- This part is the half, on the side of the other leg, of a bracket that joins two crossed ankle axes in a robot's right leg.
- Datum: pitch axis and the leg's mid-plane, in mm.
- Shin: side 18.5 from the mid-plane; its lower end sweeps a radius of 17.5 over ±45°. A fixed acetal journal of 10 stands on the pitch axis, from 18.8 to 25.8.
- Roll axis: 51 below, fore and aft, ±25°. In front, 18.8 to 26 ahead, it has a hexagonal horn, 17 across flats, with a flat toward this part tapped M2.5 at 23 ahead. Behind is a journal of 10.
- The top of the foot's sole lies 14 under the roll axis. The foot's cover rises above that axis, from 27 ahead and 29 behind.
- The other half meets this one at the mid-plane. It has two posts of 4.5 for 2.2 thread-forming screws, driven from this side: 9 fore and aft, 19.8 below the pitch axis, their tips 8 short of the mid-plane.
- A braided lead, 3.7 across, comes round the pitch journal and leaves to the rear; it must be held twice.
- The robot's middle is 35 from the mid-plane.
- Loads: 2.9 N m at either axis, 23 N of weight.
- 3,000 a year, indoors.

Two crossed axes would close any one-piece bracket round its servos, so it is split at the leg's mid-plane and each half is moulded in PC-ABS.

The pitch cheek reaches 28 mm out, 7 mm short of the robot's middle. A boss inside it, bored 10.2, runs greased on the journal. The weight alone presses it with 23 / (10 × 6) = 0.4 MPa.

Below the bridge stand two half cheeks. The front one holds half the horn's hexagon, and a screw draws it onto the tapped flat so that torque can't pry the halves apart. The rear one is half a bearing. Both end 13 mm under the roll axis, 1 mm above the sole.

The bridge starts 14 mm below the pitch axis, but the shin sweeps 17.5. So its top is closed only at the front, beyond the sweep. The lead passes down through the open part. Two jaws on the cheek and a notch in the rear edge hold it, both 3.4 wide to squeeze the braid.

The part in CadQuery (millimetres):

```python
"""Right ankle inner. The origin is on the pitch axis in the mid-plane; x points to the robot's rear, y down and z to its right, so most of the part lies at negative z."""

import math
import cadquery as cq

ANKLE_SPAN = 51
WALL = 2
RIB = 1.2
DRAFT = 1
BOSS_DRAFT = 0.6
SMALL_BOSS = dict(clear=2.4, post=4.5, well=4.7)  # for 2.2 thread-forming screws
SPIGOT, WELL_FLOOR = 1, 1.8  # a post enters its well by SPIGOT and so locates the halves
CASE_H = 16.5
HORN_FOOT = 18.8
CHEEK_IN = 19.5
HORN_TOP = 26
FORK_SIDE = 28
HORN_AF = 17
HORN_PRESS = 0.08
CROSS_Z = 23
CROSS_CLEAR = 2.7
CROSS_HEAD = 5.3
ROLL_SEAT = 12.4  # distance from a horn's axis to the heads of the screws in its flats
IDLER_D, IDLER_PLAY, IDLER_BOSS = 10, 0.2, 13.4
LEAD_D, LEAD_SQUEEZE = 3.7, 0.3
CLIP_PLACE = (14, 13, 80)
CLIP = (3, 7)
CLIP_TIP = 21.6
ROLL_CHEEK_OUT, ROLL_CHEEK_R, ROLL_CHEEK_FOOT = 23.5, 13, 21
ANKLE_BLOCK = (14, 27, 19.8)  # where a cross bracket's bridge begins and ends, and where its screws lie
BRACKET_HALF, BRACKET_CHEEK, BRACKET_SCREW_X, BRACKET_SHELF_X, BRACKET_NOTCH_IN, FORK_JOINT = 24, 20.5, 9, 12.5, 7, 9


def tan(degrees):
    return math.tan(math.radians(degrees))


def slab(size, at, z0, z1, draft=DRAFT):
    """A rectangular block that narrows by its draft from z0 to z1."""
    less = 2 * abs(z1 - z0) * tan(draft)
    return (
        cq.Workplane("XY", origin=(*at, z0))
        .rect(*size)
        .workplane(offset=z1 - z0)
        .rect(size[0] - less, size[1] - less)
        .loft(ruled=True)
    )


def turned(profile):
    """A body of revolution about z through (radius, z)"""
    return cq.Workplane("XZ").polyline(profile).close().revolve(360, (0, 0), (0, 1))


def well_body(at):
    r, long = SMALL_BOSS["well"] / 2 + RIB, FORK_JOINT + HORN_TOP + 0.5
    return cq.Workplane(obj=cq.Solid.makeCone(r, r + long * tan(BOSS_DRAFT), long, cq.Vector(*at, -FORK_JOINT), cq.Vector(0, 0, 1)))


def well_hole(at):
    """The hole down which a screw goes, and the seat for the other half's post"""
    joint, outside = -FORK_JOINT, FORK_SIDE + 1
    floor = joint + SPIGOT + WELL_FLOOR
    post, clear, well = SMALL_BOSS["post"] / 2, SMALL_BOSS["clear"] / 2, SMALL_BOSS["well"] / 2
    return turned([
        (0, joint - 1), (post + 0.3, joint - 1), (post + 0.3, joint), (post + 0.05, joint + SPIGOT),
        (clear, joint + SPIGOT), (clear, floor), (well, floor),
        (well + (outside - floor) * tan(BOSS_DRAFT), outside), (0, outside),
    ]).translate((*at, 0))


def idler_bearing():
    """The boss inside the other cheek, which runs greased on the idler"""
    bore, boss = (IDLER_D + IDLER_PLAY) / 2, IDLER_BOSS / 2
    end = bore - (HORN_TOP - HORN_FOOT) * tan(DRAFT)
    return turned([(bore + 0.4, CHEEK_IN), (boss, CHEEK_IN), (boss + 0.2, HORN_TOP + 0.5), (end, HORN_TOP + 0.5),
                   (end, HORN_TOP), (bore - 0.02, CHEEK_IN + 0.4)])


def lead_clip():
    """Two jaws on a cheek's floor, and a tooth between them where the lead is thin. A separate cap, cemented over the jaws, shuts them, so that the braid is squeezed both ways"""
    (long, wide), d = CLIP, LEAD_D - LEAD_SQUEEZE
    x, y, toward = CLIP_PLACE
    clip = slab((RIB, d + 1), (0, 0), CLIP_TIP + d, HORN_TOP + 0.5, -BOSS_DRAFT)
    for way in (1, -1):
        clip = clip.union(slab((long, (wide - d) / 2), (0, way * (wide + d) / 4), CLIP_TIP, HORN_TOP + 0.5, -BOSS_DRAFT))
    return clip.rotate((0, 0, 0), (0, 0, 1), toward).translate((x, y, 0))


def bracket_outline(z, inset):
    x0, y0, r0 = BRACKET_CHEEK - 1, -BRACKET_CHEEK, 17
    x1, y1, r1 = BRACKET_HALF, ANKLE_BLOCK[1], 5.5
    lean = math.atan2(x1 - x0, y1 - y0)
    nx, ny = math.cos(lean), -math.sin(lean)
    # From the corners to the centres of their arcs
    x0, y0 = x0 + r0 * (math.tan(lean) - 1 / nx), y0 + r0
    x1, y1 = x1 - r1 * (math.tan(lean) + 1 / nx), y1 - r1
    r0, r1 = r0 - inset, r1 - inset
    return (
        cq.Workplane("XY", origin=(0, 0, z))
        .moveTo(-x0, y0 - r0)
        .lineTo(x0, y0 - r0)
        .tangentArcPoint((x0 + r0 * nx, y0 + r0 * ny), relative=False)
        .lineTo(x1 + r1 * nx, y1 + r1 * ny)
        .tangentArcPoint((x1, y1 + r1), relative=False)
        .lineTo(-x1, y1 + r1)
        .tangentArcPoint((-x1 - r1 * nx, y1 + r1 * ny), relative=False)
        .lineTo(-x0 - r0 * nx, y0 + r0 * ny)
        .tangentArcPoint((-x0, y0 - r0), relative=False)
        .close()
        .val()
    )


def bracket_form(inset=0):
    top = FORK_SIDE - inset
    solid = cq.Solid.makeLoft([bracket_outline(0, inset), bracket_outline(top, inset + top * tan(DRAFT))], True)
    return cq.Workplane(obj=solid).faces(">Z").edges().fillet(4.5 - inset)


def bracket_gap():
    """The room between a cross bracket's pitch cheeks."""
    long = ANKLE_BLOCK[0] + 40
    return slab((80, long), (0, ANKLE_BLOCK[0] - long / 2), 0, CHEEK_IN).faces(">Z").edges(">Y").fillet(1.5)


def roll_cheeks():
    side = (
        cq.Workplane("YZ")
        .polyline([
            (ANKLE_BLOCK[1] - 4, 0),
            (ANKLE_SPAN + ROLL_CHEEK_R, 0),
            (ANKLE_SPAN + ROLL_CHEEK_R - 0.3, ROLL_CHEEK_R - 3.5),
            (ANKLE_BLOCK[1] - 4, ROLL_CHEEK_FOOT),
        ])
        .close()
        .extrude(30, both=True)
        .edges(cq.selectors.NearestToPointSelector((0, ANKLE_SPAN + ROLL_CHEEK_R - 0.3, ROLL_CHEEK_R - 3.5)))
        .fillet(11)
    )
    size, x = (ROLL_CHEEK_OUT - CHEEK_IN, 80), (ROLL_CHEEK_OUT + CHEEK_IN) / 2
    rear = slab(size, (x, 40), 0, FORK_SIDE, BOSS_DRAFT).intersect(side)
    front = slab(size, (-x, 40), 0, FORK_SIDE, BOSS_DRAFT).intersect(side)
    return rear, front


def roll_hub():
    hub = cq.Workplane("YZ", origin=(0, ANKLE_SPAN, 0)).circle(ROLL_CHEEK_R - 0.5).extrude(-30)
    return slab((HORN_TOP - CROSS_Z, 80), (-(HORN_TOP + CROSS_Z) / 2, 40), 0, FORK_SIDE, BOSS_DRAFT).intersect(hub)


def roll_seats():
    """The half hexagon that closes round the roll servo's horn, the half bearing of its idler, and the notch behind that grips the lead"""
    horn = cq.Workplane("YZ", origin=(0, ANKLE_SPAN, 0)).polygon(6, (HORN_AF - HORN_PRESS) * 2 / math.sqrt(3)).extrude(-30)
    r, long = (IDLER_D + IDLER_PLAY) / 2, 30 - CASE_H
    idler = cq.Workplane(obj=cq.Solid.makeCone(r, r - long * tan(DRAFT), long, cq.Vector(CASE_H, ANKLE_SPAN, 0), cq.Vector(1, 0, 0)))
    notch = cq.Workplane("YZ", origin=(17, ANKLE_BLOCK[1] - BRACKET_NOTCH_IN, 0)).circle((LEAD_D - LEAD_SQUEEZE) / 2).extrude(13)
    return horn, idler, notch


def roll_screw_seat():
    """A screw draws each half of the front roll cheek onto a flat of the horn, so that the torque can't pry the halves apart"""
    z0 = HORN_AF / 2 - 1
    r, long = CROSS_CLEAR / 2, ROLL_SEAT - z0
    hole = cq.Workplane(obj=cq.Solid.makeCone(r, r + long * tan(BOSS_DRAFT), long, cq.Vector(-CROSS_Z, ANKLE_SPAN, z0), cq.Vector(0, 0, 1)))
    return hole, slab((9, CROSS_HEAD + 0.5), (-CROSS_Z, ANKLE_SPAN), ROLL_SEAT, 20, -10)


def make_left_ankle_inner():
    """Half a cross bracket: a pitch cheek about the origin, the bridge, and half of each roll cheek."""
    screws = [(x, ANKLE_BLOCK[2]) for x in (-BRACKET_SCREW_X, BRACKET_SCREW_X)]
    half = bracket_form().union(roll_hub())
    for cheek in roll_cheeks():
        half = half.union(cheek)
    half = half.cut(bracket_form(WALL)).cut(bracket_gap())

    # The shelf closes the bridge, but for the lead's way behind and, at the ankle, the sweep of the shin
    shelf = slab((30 - BRACKET_SHELF_X, 1.75), (-(30 + BRACKET_SHELF_X) / 2, ANKLE_BLOCK[0] + 0.625), FORK_SIDE, 0, BOSS_DRAFT)
    half = half.union(shelf.intersect(bracket_form(0.5)))

    for at in screws:
        half = half.union(well_body(at))
    half = half.union(idler_bearing()).union(lead_clip())

    for hole in [*map(well_hole, screws), *roll_seats(), *roll_screw_seat()]:
        half = half.cut(hole)
    return half


half = make_left_ankle_inner()

result = half.mirror("XY")
```
